A gloved hand twists this cap body off a car's 250 V charging inlet; shut, it keeps out rain and resists a 150 N pull plus about 50 N from the foam ring on its back, 76 mm outside, 68 inside and 4 thick, squeezed by a third on a deck 11 mm from the panel. From the panel, the collar's lip spans 16.7 to 19.7 mm, with a 77 mm mouth and two opposite 70° gaps 81 mm across; clockwise from each, a slot 3.65 mm high runs 35° under the lip to a flat wall 13.8 mm from the diameter midway between the gaps, and a ridge 0.4 mm high and 2.4 wide crosses its roof parallel to that diameter, 26.5 mm away. A PC-ABS V0 skirt of 74.2 mm bore fits round it from 20.5 to 23 mm; stay within 40 mm and make 20,000 yearly.

Two lugs 80.5 mm across pass the gaps. Being 3 mm thick, they leave 0.65 mm in the slot for the cap to give inward over the 0.4 mm ridge, which then drops into a notch. Each lug's leading half slopes down 1.4 mm, about the foam's squeeze, so turning compresses the ring.

Each lug carries 200 / 2 = 100 N. At the tip of its 2.1 mm overhang, on a flat half 10 mm long and 2.6 mm thick at the notch, that gives 210 / 11.3 = 19 MPa.

PC-ABS V0 is tough, flame-retardant and welds to the skirt; a 0.3 mm ridge on the step melts to make the joint. Injection moulding suits the volume, and with the skirt separate, the lugs need no slides.

The grip bar rises 16 mm from the dish, for gloved fingers, and ends 32.5 mm from the panel. A solid bar would sink, so it is hollowed within the foam's bore.

CAD program (CadQuery, mm):

```python
"""Cap."""

from math import radians, sin
import cadquery as cq

WALL = 2.5
FLANGE_D = 120
DECK_Z = 11
FOAM_LEFT = 2 / 3  # of a foam seal's thickness when it is squeezed
CAP_FRONT_Z = 23
GRIP_R, GRIP_END_W, GRIP_WAIST, GRIP_Z, GRIP_ANGLE, GRIP_DRAFT = 36.3, 23.5, 13.5, 32.5, 35, 5
MOUTH_R = 38.5
GAP_R = 40.5
LUG_T = 3
LUG_ARC = 30
RAMP_L = 10.5
RAMP_H = 1.4
CAP_PLAY = 0.25
CAP_SEAL_T = 4
DISH_R = 35
WELD_R = 37
GRIP_CORE_R = 33.8
DETENT_Y, DETENT_W, DETENT_H = 26.5, 2.4, 0.4
LUG_Z = DECK_Z + CAP_SEAL_T * FOAM_LEFT
LIP_Z, WELD_Z = LUG_Z + LUG_T, CAP_FRONT_Z - WALL
STOP_Y = (GAP_R - CAP_PLAY) * sin(radians(GRIP_ANGLE - LUG_ARC / 2))
RIDGE_R, RIDGE_H = 37.6, 0.3  # energy director, which melts into the rim


def turned(corners, arc=360):
    """Revolves an outline in (r, z) about z."""
    return cq.Workplane("XZ").polyline(corners).close().revolve(arc, (0, 0, 0), (0, 1, 0))


def detent(play=0):
    """The ridge under the collar's lip. The seal presses the lug's notch onto it."""
    foot, crest = DETENT_W / 2 + play, DETENT_W / 2 + play - 2 * DETENT_H
    return (
        cq.Workplane("YZ", origin=(0, DETENT_Y, LIP_Z))
        .polyline([(-foot, 0), (-crest, -DETENT_H), (crest, -DETENT_H), (foot, 0), (foot, 1), (-foot, 1)])
        .close()
        .extrude(FLANGE_D)
    )


def grip(r, inset=0):
    """The waisted outline of the cap's bar."""
    half = GRIP_END_W / 2 - inset
    waist = GRIP_WAIST / 2 - inset
    x = (r ** 2 - half ** 2) ** 0.5
    return (
        cq.Workplane("XY", origin=(0, 0, LUG_Z))
        .moveTo(x, -half)
        .threePointArc((r, 0), (x, half))
        .threePointArc((0, waist), (-x, half))
        .threePointArc((-r, 0), (-x, -half))
        .threePointArc((0, -waist), (x, -half))
        .close()
    )


r, lug_r = MOUTH_R - CAP_PLAY, GAP_R - CAP_PLAY

# Notched lugs: the leading end is ramped, and lies flat on the slot's end when shut
ramp = (
    cq.Workplane("YZ", origin=(DISH_R, 0, 0))
    .polyline([(0, LIP_Z), (-RAMP_L, LIP_Z), (-RAMP_L, LIP_Z - RAMP_H)])
    .close()
    .extrude(GAP_R - DISH_R, both=True)
)
stop = (
    cq.Workplane("XY")
    .box(RAMP_L, WALL, LUG_T, centered=(True, True, False))
    .translate((MOUTH_R, STOP_Y - WALL / 2, LUG_Z))
)
lug = (
    turned([(WELD_R, LUG_Z), (lug_r, LUG_Z), (lug_r, LIP_Z), (WELD_R, LIP_Z)], LUG_ARC)
    .rotate((0, 0, 0), (0, 0, 1), -LUG_ARC / 2)
    .cut(ramp)
    .cut(stop.rotate((0, 0, 0), (0, 0, 1), -GRIP_ANGLE))
    .cut(detent(CAP_PLAY).rotate((0, 0, 0), (0, 0, 1), -GRIP_ANGLE))
)

# Dish, with a step for the rim
dish = (
    turned([(0, LUG_Z), (r - 0.1, LUG_Z), (r - 0.2, WELD_Z), (RIDGE_R + RIDGE_H, WELD_Z), (RIDGE_R, WELD_Z + RIDGE_H),
            (RIDGE_R - RIDGE_H, WELD_Z), (WELD_R, WELD_Z), (WELD_R, CAP_FRONT_Z), (DISH_R, CAP_FRONT_Z),
            (DISH_R - 0.3, LUG_Z + WALL), (0, LUG_Z + WALL)])
    .edges("%CIRCLE")
    .filter(lambda e: abs(e.Center().z - (LUG_Z + WALL)) < 0.01)
    .fillet(2)
)

# Hollow grip bar
bar = grip(GRIP_R).extrude(GRIP_Z - LUG_Z, taper=GRIP_DRAFT).edges("not <Z").fillet(1.2)
hollow = (
    grip(GRIP_CORE_R, WALL)
    .extrude(GRIP_Z - WALL - LUG_Z, taper=GRIP_DRAFT - 1)
    .edges("not <Z")
    .fillet(0.8)
)

result = (
    dish
    .union(lug)
    .union(lug.rotate((0, 0, 0), (0, 0, 1), 180))
    .union(bar)
    .cut(hollow)
)
```
